A fire monitor's pan and tilt joints each turn on a hollow shaft driven by a steel worm. Design the wheel on that shaft: 240 a year.

- Worm: single start, right-hand, module 2, pitch diameter 23.5, outside 27.5. Its axis is 56.75 from the shaft's.
- Reduction: 45:1.
- Shaft: 75 in diameter, with a 6 mm key that stands 1.6 proud.
- Along the shaft, from the worm's mid-plane: a stop ring ends at -10 and a bearing starts at +11.
- Housing bore: 95.

Torque is 100 N·m rated and 125 peak; normal aiming takes about 24. Motion is slow, in grease, and often stands under vibration.

One limit in the shop: the hobber feeds only along the work's axis, not radially.

A slow steel worm in grease wants a softer partner that won't seize, so the wheel is phosphor bronze. It is turned from cored bar, since the 75 bore removes most of a solid one.

45 teeth of module 2 give a 90 pitch circle, which fits the centre distance. The tips reach 94, just inside the housing's 95. The toothed face is 18 wide. An 82 mm hub makes the length 21, so the wheel fills the space between ring and bearing.

Axial hobbing leaves straight flanks that touch the worm almost at a point. The teeth are therefore hobbed with 0.4 of stock a flank, then hollowed over the middle 14 mm on a dividing head to wrap the worm. I estimate 460 MPa of contact pressure at 100 N·m, to be tested.

The keyway is broached. Under the tooth roots 3.1 mm of metal remains at its corners, and 1.6 mm in the hub's ends.

The bore is 75 H7 (75.00 to 75.03), which leaves the wheel at most 0.03 loose on the 75 shaft, or 0.015 off centre. An easy bore of 75.17 would leave it 0.17 loose: it could run 0.085 off centre under load and work on its key under vibration.

The part in CadQuery (millimetres):

```python
"""Worm wheel. z runs along the shaft from the stop ring toward the bearing; the worm's mid-plane lies at z = 47."""

from math import acos, atan2, cos, degrees, hypot, pi, radians, sin, sqrt, tan
import cadquery as cq

SEAT_D = 75
WORM_Z = 47
WHEEL_FOOT = 37
WHEEL_TOP = 58
WHEEL_FACE = 18
MODULE = 2
TEETH = 45
WORM_D = 23.5
WORM_X = -(MODULE * TEETH + WORM_D) / 2


def polar(r, angle):
    return r * cos(radians(angle)), r * sin(radians(angle))


WHEEL_BORE = SEAT_D + 0.015  # 75 H7, drawn at the middle of its tolerance
WHEEL_HUB = 82


def keyed_bore():
    foot = cq.Workplane("XY", origin=(0, 0, WHEEL_FOOT))
    height = WHEEL_TOP - WHEEL_FOOT
    key = foot.box(SEAT_D / 2 + 1.8, 6, height, centered=(False, True, False))
    return foot.circle(WHEEL_BORE / 2).extrude(height).union(key)


WHEEL_R, WHEEL_ROOT, WHEEL_TIP = (MODULE * (TEETH / 2 + k) for k in (0, -1.25, 1))
THROAT_R, THROAT_W, FLANK_PLAY, FLANK_STOCK = WORM_D / 2 + 1.2 * MODULE, 14, 0.1, 0.4


def hobbed_flank(r, z, side):
    """How many degrees the hobbed flank, with its stock, lies off the middle of a gap, at radius r and z off the middle plane."""
    involute, pressure = lambda a: tan(a) - a, radians(20)
    return degrees(z * MODULE / WORM_D / WHEEL_R + side * ((pi * MODULE / 4 - FLANK_STOCK) / WHEEL_R + involute(acos(WHEEL_R * cos(pressure) / r)) - involute(pressure)))


def throated_flank(r, z, side):
    """How many degrees the worm's thread reaches there as the wheel rolls."""
    reach = []
    for roll in (radians(k / 5) for k in range(-150, 151)):
        x = -WORM_X - r * cos(roll)
        if hypot(x, z) < THROAT_R + 1e-6:
            thread = pi * MODULE / 2 - worm_gap(hypot(x, z)) + FLANK_PLAY
            reach.append(side * roll + (thread + side * (MODULE / 2 * atan2(z, x) - r * sin(roll))) / WHEEL_R)
    return side * degrees(max(reach))


def wheel_gap():
    """The gap between two teeth, on the x axis: hobbed across the whole face, and hollowed in its middle."""

    def section(flank, z, root, tip):
        left, right = ([cq.Vector(*polar(r, flank(r, z, side)), WORM_Z + z) for r in (root + k * (tip - root) for k in (0, 0.1, 0.3, 0.6, 1))] for side in (-1, 1))
        return cq.Wire.assembleEdges([cq.Edge.makeSpline(left), cq.Edge.makeLine(left[-1], right[-1]), cq.Edge.makeSpline(right[::-1]), cq.Edge.makeLine(right[0], left[0])])

    hobbed = cq.Solid.makeLoft([section(hobbed_flank, k * (WHEEL_FACE + 1) / 2, WHEEL_ROOT, WHEEL_TIP + 1) for k in (-1, 0, 1)])
    hollow = cq.Solid.makeLoft([section(throated_flank, z, -WORM_X - sqrt(THROAT_R**2 - z**2), WHEEL_TIP + 0.5) for z in (k * THROAT_W / 4 for k in range(-2, 3))])
    return hobbed.fuse(hollow).clean()


def worm_gap(r):
    """Half the width of the thread's groove at radius r."""
    return pi * MODULE / 4 + 0.03 + (r - WORM_D / 2) * tan(radians(20))


gap = wheel_gap()
gaps = [gap.moved(cq.Location((0, 0, 0), (0, 0, 1), (k + 0.5) * 360 / TEETH)) for k in range(TEETH)]
blank = cq.Workplane("XY", origin=(0, 0, WORM_Z - WHEEL_FACE / 2)).circle(WHEEL_TIP).extrude(WHEEL_FACE)
hub = cq.Workplane("XY", origin=(0, 0, WHEEL_FOOT)).circle(WHEEL_HUB / 2).extrude(WHEEL_TOP - WHEEL_FOOT)

result = (
    cq.Workplane(obj=blank.val().cut(*gaps).clean())
    .union(hub)
    .cut(keyed_bore())
)
```
